Toothed iron cores turn the field of a stepper motor into steps. This is the sheet they are stacked from.

- 200 steps a turn with two phases, so 50 teeth.
- The stator's bore is 64 mm, with teeth 1.5 mm wide; the air gap is 0.1 mm.
- Shaft: knurled to 26.04 mm over its crests, with one groove 4.1 mm wide whose floor is 11.2 mm from the axis.
- Four cores, each 26 mm long, share the shaft. Two of them must stand half a tooth pitch, 3.6 degrees, round from the others, and one sheet should serve all.
- Ring magnets of 59 mm outside and 27 mm inside diameter lie against the cores.
- The motor's 23 N m passes from the four cores to the shaft.
- About 2 million sheets a year.

The offset between the cores decides the one unusual feature. A tab in the bore, 4 mm wide and 1.5 mm high, fits the shaft's groove, and the nearest tooth stands 1.8 degrees to one side of it. Turn a core over and that tooth stands 1.8 degrees to the other side, which gives the 3.6 degrees from one stamping.

The sheet is M400-50A, 0.5 mm thick. Its finished diameter is 63.8 mm, which leaves 0.1 mm all round. The teeth are 1.5 mm wide at the gap, like the stator's, and 1.6 mm deep. Their flanks slope by 15 degrees, so the roots are broader and carry the flux more easily.

The bore is 26 mm, so the knurl's crests bite by 0.02 mm all round and the tab serves as a key as well. Four half-sheared dimples, 3 mm across, lock each sheet into the next at 21 mm from the axis, under the magnets' faces. The last sheet of each core is pierced there instead, in the same die: its pegs would stand 0.25 mm proud and could hold a magnet off the core.

CAD program (FreeCAD, mm):

```python
"""Rotor lamination."""

import math
import FreeCAD as App
import Part
from FreeCAD import Vector

SHEET = 0.5
BORE_D = 64
TOOTH_W = 1.5  # at the air gap, 3/8 of the pitch
TOOTH_H = 1.6
TOOTH_FLANK = 15  # degrees
DIMPLE_D = 3  # half-sheared interlocks
DIMPLE_H = 0.25
AIR_GAP = 0.1  # the rotor is the slug of the stator's bore, and grinding takes half the gap off each
ROTOR_D = BORE_D - 2 * AIR_GAP
ROTOR_TEETH = 50
STEP = 360 / ROTOR_TEETH / 4  # 1.8 degrees
CORE_BORE = 26
ROTOR_DIMPLE_AT = 21
TAB_W = 4  # keys each lamination to the shaft
TAB_H = 1.5


def turned(point, angle):
    """A point of the cross-section, turned about the axis."""
    c, s = math.cos(math.radians(angle)), math.sin(math.radians(angle))
    return (point[0] * c - point[1] * s, point[0] * s + point[1] * c)


def polar(radius, angle):
    return turned((radius, 0), angle)


def all_round(points, count):
    return [turned(p, k * 360 / count) for k in range(count) for p in points]


ROTOR_DIMPLES = all_round([polar(ROTOR_DIMPLE_AT, 45)], 4)


def tooth_gap(radius, pitch, way):
    """The four corners of the gap between two teeth, on +x; way is +1 in the stator and -1 in the rotor."""
    edge = polar(radius, pitch / 2 - math.degrees(TOOTH_W / 2 / radius))
    root = (radius + way * TOOTH_H, edge[1] - TOOTH_H * math.tan(math.radians(TOOTH_FLANK)))
    return [(edge[0], -edge[1]), (root[0], -root[1]), root, edge]


def rotor_sheet():
    """A tooth stands one step from the tab, so that a core that is turned over lies half a tooth pitch on."""
    pitch = 360 / ROTOR_TEETH
    # each gap's four corners, then the middle of the next tooth's tip
    gap_and_tip = [*tooth_gap(ROTOR_D / 2, pitch, -1), polar(ROTOR_D / 2, pitch / 2)]
    points = [Vector(x, y, 0) for x, y in all_round([turned(p, -STEP) for p in gap_and_tip], ROTOR_TEETH)]
    edges = []
    for k in range(0, len(points), 5):
        a, b, c, d, tip = points[k:k + 5]
        following = points[(k + 5) % len(points)]
        edges += [Part.makeLine(a, b), Part.makeLine(b, c), Part.makeLine(c, d)]
        edges.append(Part.Arc(d, tip, following).toShape())
    blank = Part.Face(Part.Wire(edges)).extrude(Vector(0, 0, SHEET))

    tab = Part.makeBox(2 * TAB_H, TAB_W, SHEET, Vector(CORE_BORE / 2 - TAB_H, -TAB_W / 2, 0))
    bore = Part.makeCylinder(CORE_BORE / 2, SHEET).cut(tab)
    return blank.cut(bore)


part = rotor_sheet()
dimples = ROTOR_DIMPLES
pierced = False  # True for the last sheet of a core, which has holes in place of dimples

for x, y in dimples:
    part = part.cut(Part.makeCylinder(DIMPLE_D / 2, SHEET if pierced else DIMPLE_H, Vector(x, y, 0)))
    if not pierced:
        part = part.fuse(Part.makeCylinder(DIMPLE_D / 2, DIMPLE_H, Vector(x, y, SHEET)))

result = part.removeSplitter()
Part.show(result)
```
